Below a delivery robot's trays lie its electrics. This basin separates them from spilled drinks. Positions in mm: x, y from the robot's centre, z from the floor.

- It stands on a plate at z=274 with M4 threads at (±55,±93). A loose lid will hide these screws.
- Two outer covers surround it, inside radius 242. Their upper edge runs from z=306 at x=0 through 329 at x=±164 to 455 at x=±203. Black liners begin above z=452.
- The covers' shelves are screwed up into it at (±56,±224), z=291, with 2.9 tapping screws.
- Leads cross beneath at z=290, from (±102,50) to (±150,±84).
- The lowest tray's underside is z=471.
- Hold a 250 ml spill at either end, and let it be wiped out. Nothing may pass the rim or the screws.

2,000 a year; food acids and daily cleaning.

A basin without a drain has no outlet to block or leak, so I mould one closed piece in ABS with 3 mm walls.

The surface follows the covers' U-shaped edge and drops behind it to a floor at z=281. In the middle a mound rises to z=341, which gives the leads their room below. Between mound and rim lies a trough at each end, a rounded oblong of 210 x 56 mm for about 0.3 litres. Its walls lean 8 degrees, its foot is rounded by 5 mm all round and its upright corners by 24 mm, which a cloth follows. For this it cuts 13 mm into the mound's end. If it were only the gap between the mound and an outer wall, the mound's foot would be sharp, and at both tips mound and wall would meet in a corner of about 40 degrees, where dirt stays. Beside the troughs the mound still meets the U without a radius, in an open valley of about 95 to 110 degrees; there the daily cleaning takes a soft brush.

The rim stands 1.4 mm inside the covers. A 2 mm foam strip there is squeezed by 30% and seals it all round.

The four screws sit at the bottom of deep cups in the mound, with room for sealing washers, under a 3 mm recess for the lid. Spills reach them only over the mound. Four blind bosses take the covers' screws from below, so those never pierce the basin.

The part in build123d (millimetres):

```python
"""Well. A closed basin with a trough of 0.3 litres at each end, which is wiped out. What overflows runs down the outside of the covers."""

import math
from functools import cache
from build123d import *

WALL = 3
LUG_DRAFT = 0.55
BODY_R, COVER_TOP, COVER_EDGE, COVER_CORNER, COVER_DRAFT = 245, 1197, 13, 36, 2
RIM_X, PILLAR_Y, FLARE_Z, CROWN_R = 212, 106, 680, 900
LINER_LOW = 452
APRON_Z = 289.5
APRON_T = 2.2
APRON_SCREWS = (112, 448)
WELL_ROWS = [(0, 301, 0, 306, 242), (80, 303, 85, 307, 227), (128, 316, 135, 314, 201), (156, 336, 164, 329, 178),
             (174, 363, 183, 356, 158), (186, 405, 196, 402, 138), (192, 455, 203, 455, 122), (194, 490, 206, 490, 118)]  # x, z in the middle; x, z, y at the rim
MOUND_TOP = 341
MOUND_ROWS = [(276, 168, 167, 136), (296, 163, 165, 128), (311, 155, 162, 118), (323, 142, 157, 103), (333, 126, 147, 84), (MOUND_TOP, 108, 128, 64)]  # z, half width, half depth, corner
TROUGH_Y, TROUGH_Z, TROUGH_W, TROUGH_L, TROUGH_R, TROUGH_DRAFT = 182, 281, 210, 56, 24, 8  # a trough behind the rim at each end, cut into the mound's foot
HATCH_W, HATCH_L, HATCH_R = 196, 234, 56
WELL_SCREWS = (110, 186)
CUP_D = 10.5
CUP_DRAFT = 1.5
SEAL_GAP = 1.4
BODY_Z = 270
BODY_T = 4
BODY_TOP = BODY_Z + BODY_T
CLEAR = {3: 3.4, 4: 4.5, 5: 5.5, 6: 6.6}
PILOT = 2.3
LOW = (Align.CENTER, Align.CENTER, Align.MIN)
CUT, KEEP = Mode.SUBTRACT, Mode.INTERSECT
X = Vector(1, 0, 0)
Z = Vector(0, 0, 1)


def tan(degrees):
    return math.tan(math.radians(degrees))


def grid(size, y=0):
    """The four corners of a pattern about (0, y)."""
    return [(i * size[0] / 2, y + j * size[1] / 2) for i in (-1, 1) for j in (-1, 1)]


def moved_left(points, by):
    """The points of an open line, each side moved to its left."""
    ways = [(Vector(b) - Vector(a)).normalized() for a, b in zip(points, points[1:])]
    mitres = [(a + b) / (1 + a.dot(b)) for a, b in zip(ways[:1] + ways, ways + ways[-1:])]
    return [(x - by * m.Y, y + by * m.X) for (x, y), m in zip(points, mitres)]


def pin(at, way, d, length, draft=0.0):
    """A round boss or hole that starts at a point with diameter d, and widens by its draft along way."""
    if draft:
        return Solid.make_cone(d / 2, d / 2 + length * tan(draft), length, Plane(at, z_dir=way))
    return Solid.make_cylinder(d / 2, length, Plane(at, z_dir=way))


APRON_HALF = APRON_T / 2 + APRON_SCREWS[0] / 2 * tan(LUG_DRAFT)  # half a shelf's thickness at its screw


@cache
def cover_body(inset):
    """The white body's left half: a cylinder cut to the pillar's side outline, with a rounded edge."""
    grow = RIM_X * tan(COVER_DRAFT) - inset
    y, top, crown = PILLAR_Y + grow, COVER_TOP + grow, CROWN_R + grow
    with BuildPart() as body:
        with BuildSketch(Plane.YZ) as side:
            with BuildLine():
                shoulder = top - crown + math.sqrt(crown**2 - y**2)
                edge = Line((y, shoulder), (y, FLARE_Z))
                sweep_out = JernArc(edge @ 1, edge % 1, 1500 - grow, 8.5)
                hip = JernArc(sweep_out @ 1, sweep_out % 1, 110 - grow, 62)
                tail = PolarLine(hip @ 1, 90, direction=hip % 1)
                mirror([edge, sweep_out, hip, tail], Plane.YZ)
                end = tail @ 1
                Polyline(end, (end.X, 200 - inset), (-end.X, 200 - inset), (-end.X, end.Y))
                ThreePointArc((y, shoulder), (0, top), (-y, shoulder))
            make_face()
            fillet(side.vertices().group_by(Axis.Y)[-1], COVER_CORNER + grow)
        extrude(amount=260, dir=X, taper=COVER_DRAFT)
        Cylinder(BODY_R - inset, 1300, rotation=(0, 0, 180), align=LOW, mode=KEEP)
        rim = [e for e in body.edges() if abs(math.hypot((e @ 0.5).X, (e @ 0.5).Y) - BODY_R + inset) < 0.01 and (e @ 0.5).Z > 300 and (e @ 0.5).X > 5]
        fillet(rim, COVER_EDGE - inset)
    return body.part


@cache
def well_air(depth):
    """The air over the well's face, or over a surface that depth below it: a U that opens toward its ends, less the mound, and the two troughs."""
    with BuildPart() as troughs:  # each has its own rounded outline, so that no sharp corner holds dirt
        with BuildSketch(Plane.XY.offset(TROUGH_Z - depth)):
            with Locations((0, TROUGH_Y)):
                RectangleRounded(TROUGH_W + 1.8 * depth, TROUGH_L + 1.8 * depth, TROUGH_R + 0.9 * depth)
        extrude(amount=MOUND_TOP - TROUGH_Z + depth, taper=-TROUGH_DRAFT)
        fillet(troughs.edges().group_by(Axis.Z)[0], 5 + depth)
        mirror(about=Plane.XZ)
    with BuildPart() as mound:
        for (_, x, y, r), (end, z) in zip(MOUND_ROWS, moved_left([(y, z) for z, _, y, _ in MOUND_ROWS], depth)):
            with BuildSketch(Plane.XY.offset(z)):
                RectangleRounded(2 * (x + end - y), 2 * end, r + end - y)
        loft()
        with BuildSketch(Plane.XY.offset(MOUND_TOP - WALL - depth)):  # the hatch's recess
            RectangleRounded(HATCH_W + 2 * depth, HATCH_L + 2 * depth, HATCH_R + depth)
        extrude(amount=WALL + 1, mode=CUT)
    with BuildPart() as air:
        for k in range(-6, 7):
            y = k * (42 - depth / 6)
            half = [(x0 + (x1 - x0) * (y / rim) ** 4, z0 + (z1 - z0) * (y / rim) ** 4) for x0, z0, x1, z1, rim in WELL_ROWS]
            points = moved_left([*((-x, z) for x, z in half[:0:-1]), *half], -depth)
            with BuildSketch(Plane.XZ.offset(y)):
                with BuildLine():
                    Spline(*points)
                    Polyline(points[-1], (points[-1][0], 520 - depth), (points[0][0], 520 - depth), points[0])
                make_face()
        loft()
        add(mound.part, mode=CUT)
        add(troughs.part)  # after the mound, whose foot they cut away
    return air.part


def well_cups(d, z):
    return [pin((x, y, z), Z, d, MOUND_TOP - WALL - 1 - BODY_TOP + 2 * (z - BODY_TOP), CUP_DRAFT) for x, y in grid(WELL_SCREWS)]


@cache
def well_room(inset):
    """All that lies so far inside both covers' faces, and as far from the liners' lower edges as from the covers' backs."""
    with BuildPart() as room:
        add(cover_body(inset))
        split(bisect_by=Plane.XY.offset(LINER_LOW + WALL - inset), keep=Keep.BOTTOM)
        mirror(about=Plane.YZ)
    return room.part


feet = [(x, y, APRON_Z + APRON_HALF) for x, y in grid(APRON_SCREWS)]
with BuildPart() as well:
    add(well_air(WALL))
    add(well_room(WALL + SEAL_GAP), mode=KEEP)
    add([pin(foot, Z, 6, 30, 0.6) for foot in feet])  # bosses for the covers
    add(well_air(0), mode=CUT)
    add([pin(foot, Z, PILOT + 0.15, 11, -0.6) for foot in feet], mode=CUT)
    add(well_cups(CUP_D + 4.5, BODY_TOP))
    add(well_cups(CUP_D, BODY_TOP + WALL), mode=CUT)
    add([pin((x, y, BODY_TOP), Z, CLEAR[4], WALL) for x, y in grid(WELL_SCREWS)], mode=CUT)

result = well.part
```
